- The nameplate on the front of a floor scrubber's control head. It should look like metal.
- Datum: the middle of the handle's crossbar. The head's front is curved both ways. Its level sections are ellipses, with these half widths and depths to the front: 46 and 33 mm at 85 mm below the datum, 56 and 35 at 45 below, 65 and 37 at the datum, 70 and 38 at 32 above.
- The head gets a recess 0.8 mm deep to the badge's own outline, with 0.3 mm to spare all round.
- A separate cap starts 29 mm above the datum.
- No load but wiping, knocks and detergent.
- No screws may show. 4,000 a year.

A surface that curves both ways rules out flat sheet, which would spring away at its edges unless it were pressed in a die. I mould the badge in aluminium-coloured ABS, with its back and front both following the head.

It is 1.25 mm thick. In the 0.8 mm recess that leaves 0.05 mm for adhesive, and the face stands 0.5 mm proud.

The outline is a shield that narrows downward with the head, from about 84 mm wide near the top to a rounded foot. It ends 27 mm above the datum, just short of the cap. The corners are rounded, so there is no sharp point for a cloth to catch. The mould is gated at the tip.

CAD program (FreeCAD, mm):

```python
"""Badge."""

import math
import FreeCAD as App
import Part
from FreeCAD import Vector

HEAD = ((-116, 37, -31, 31, 0), (-85, 46, -33, 33, 0), (-45, 56, -35, 35, 0), (0, 65, -37, 37, 0), (32, 70, -38, 38, 0))
BADGE = [(17, -81, 15), (36, -25, 200), (43, 25, 7), (0, 27, 300)]


def both(half):
    """An outline from its right half."""
    return [*half, *((-x, z, r) for x, z, r in reversed(half) if x)]


def plan(corners, y):
    """The wire through rounded corners."""
    points, arcs = [Vector(x, y, z) for x, z, _ in corners], []
    for k, (p, (_, _, r)) in enumerate(zip(points, corners)):
        a, b = (p - points[k - 1]).normalize(), (points[(k + 1) % len(points)] - p).normalize()
        turn = a.getAngle(b) / 2
        reach = r * math.tan(turn)
        middle = p + (b - a).normalize() * (r / math.cos(turn) - r)
        arcs.append((p - a * reach, middle, p + b * reach))
    edges = []
    last = arcs[-1][2]
    for start, middle, end in arcs:
        edges.append(Part.LineSegment(last, start).toShape())
        edges.append(Part.Arc(start, middle, end).toShape())
        last = end
    return Part.Wire(edges)


def running(steps):
    """The distance covered before each step, and after the last."""
    run = [0]
    for step in steps:
        run.append(run[-1] + step)
    return run


def locate(run, s):
    """The number of the step that holds distance s."""
    return min(sum(u <= s for u in run), len(run) - 1) - 1


def even(rows, count):
    """Rows at even steps, on curves that pass through the given ones and never overshoot them."""
    steps = [math.dist(a[:4], b[:4]) for a, b in zip(rows, rows[1:])]
    rates = [[(v - u) / h for u, v in zip(a, b)] for a, b, h in zip(rows, rows[1:], steps)]
    slopes = [rates[0], *([2 * p * q / (p + q) if p * q > 0 else 0 for p, q in zip(a, b)] for a, b in zip(rates, rates[1:])), rates[-1]]
    run = running(steps)
    for s in (run[-1] * i / count for i in range(count + 1)):
        k = locate(run, s)
        t, h = (s - run[k]) / steps[k], steps[k]
        yield [(1 + 2 * t) * (1 - t) ** 2 * a + t * (1 - t) ** 2 * h * p + t * t * (3 - 2 * t) * b + t * t * (t - 1) * h * q
               for a, b, p, q in zip(rows[k], rows[k + 1], slopes[k], slopes[k + 1])]


def ring(z, half, front, rear, mid, count):
    """Evenly spaced points round one row."""
    fine = []
    for t in (k * math.pi / 400 for k in range(401)):
        deep = mid - front if t > math.pi / 2 else rear - mid
        fine.append((half * math.sin(t), mid + deep * math.cos(t)))
    run = running(map(math.dist, fine, fine[1:]))
    side = []
    for s in (run[-1] * k / count for k in range(count + 1)):
        i = locate(run, s)
        t = (s - run[i]) / (run[i + 1] - run[i])
        (x0, y0), (x1, y1) = fine[i], fine[i + 1]
        side.append(Vector(x0 + (x1 - x0) * t, y0 + (y1 - y0) * t, z))
    return side + [Vector(-p.x, p.y, z) for p in side[-2:0:-1]]


def hull(rows, count=12):
    """A smooth upright body through rows."""
    wires = []
    for row in even(rows, count):
        points = ring(*row, count)
        curve = Part.BSplineCurve()
        curve.interpolate(Points=points, PeriodicFlag=True, Parameters=[float(k) for k in range(len(points) + 1)])
        wires.append(Part.Wire([curve.toShape()]))
    return Part.makeLoft(wires, True, False, False, 8)


def badge_outline():
    return Part.Face(plan(both(BADGE), -10)).extrude(Vector(0, -40, 0))


head = hull(HEAD)
badge = (
    badge_outline()
    .common(head.translated(Vector(0, -0.5, 0)))
    .cut(head.translated(Vector(0, 0.75, 0)))
)

result = badge
Part.show(result)
```
